A toggle in a pneumatic crimper has its knee tied to a fixed head bolt by one link, which carries 6.8 kN in tension on the heaviest crimp and swings under 5°, 25 times a minute. From the bolt's axis, where a hardened bush of 11.97 mm diameter and 6.1 mm length carries the link and a saddle leaves a free radius of 12 mm, the 9.00 mm knee roller lies 45 mm away between levers 6.1 mm apart; at rest, a push link's round end of 6 mm radius stands in the same layer, its centre 21.3 mm along this line and 9.98 mm to one side. On the other side a ring's eye of 7 mm radius shares the layer, its centre never nearer than 15.5 mm to the roller's. Oil drips daily onto the knee end from a hole beyond the roller, on the link's own line, the workshop is dry, and 1,000 links are needed each year.

The link has to carry 6.8 kN past two neighbours that almost touch it. I cut it by laser from 42CrMo4, harden it to 45 HRC and grind it, because the eyes run directly on the bush and roller. It is 6 mm thick, which leaves 0.1 mm of side play.

- **Waist:** 7 mm wide, it passes the push link's end by 0.48 mm. At 8 mm the two would touch. The stress is 6,800 / (7 × 6) = 162 MPa.
- **Knee eye:** the 16 mm width passes the ring's eye by 0.5 mm and leaves 41.8 mm² beside the 9.03 mm hole, so its mean stress is like the waist's. At the hole's edge the stress peaks at up to three times that, about 490 MPa. As the pull comes and goes 25 times a minute, fatigue sets the limit, not yield: about 700 MPa for this steel, ground, at 45 HRC.
- **Crown:** a 1.5 mm oil way runs out through the end of the knee, just where the roller pulls. The metal there is 5.5 mm deep, 2 mm more than at the sides.
- **Foot:** a 10.5 mm radius round the 12 mm hole clears the saddle by 1.5 mm.

Fillets of 10.5 mm radius lead both eyes into the waist without a sharp notch.

The model, in build123d:

```python
"""Thrust link."""

from build123d import *

PIN_PLAY = 0.03
LINK_T = 6
HEAD_BUSH_D = 12
ARM_R = 7
KNEE_PIN_D = 9
THRUST_L = 45
KNEE_R = 8
KNEE_CROWN = 2
THRUST_FOOT_R = 10.5
THRUST_W = 7
OIL_WAY_D = 1.5


def polar(length, angle):
    return Vector(length, 0).rotate(Axis.Z, angle)


UP = (Align.CENTER, Align.CENTER, Align.MIN)


def oil_way(angle):
    """Out of an eye at the origin, halfway through a link's thickness."""
    with BuildPart(mode=Mode.PRIVATE) as part:
        with Locations(Plane((0, 0, LINK_T / 2), z_dir=polar(1, angle))):
            Cylinder(OIL_WAY_D / 2, 2 * ARM_R, align=UP)
    return part.part


with BuildPart() as part:
    with BuildSketch() as shape:
        Rectangle(THRUST_L, THRUST_W, align=(Align.MIN, Align.CENTER))
        Circle(THRUST_FOOT_R)
        with Locations((THRUST_L + KNEE_CROWN / 2, 0)):
            SlotCenterToCenter(KNEE_CROWN, 2 * KNEE_R)
        fillet(shape.vertices().filter_by(lambda corner: 1 < abs(corner.Y) < THRUST_W), THRUST_FOOT_R)
    extrude(amount=LINK_T)
    Hole(HEAD_BUSH_D / 2)
    with Locations((THRUST_L, 0)):
        Hole((KNEE_PIN_D + PIN_PLAY) / 2)
        add(oil_way(0), mode=Mode.SUBTRACT)

result = part.part
```
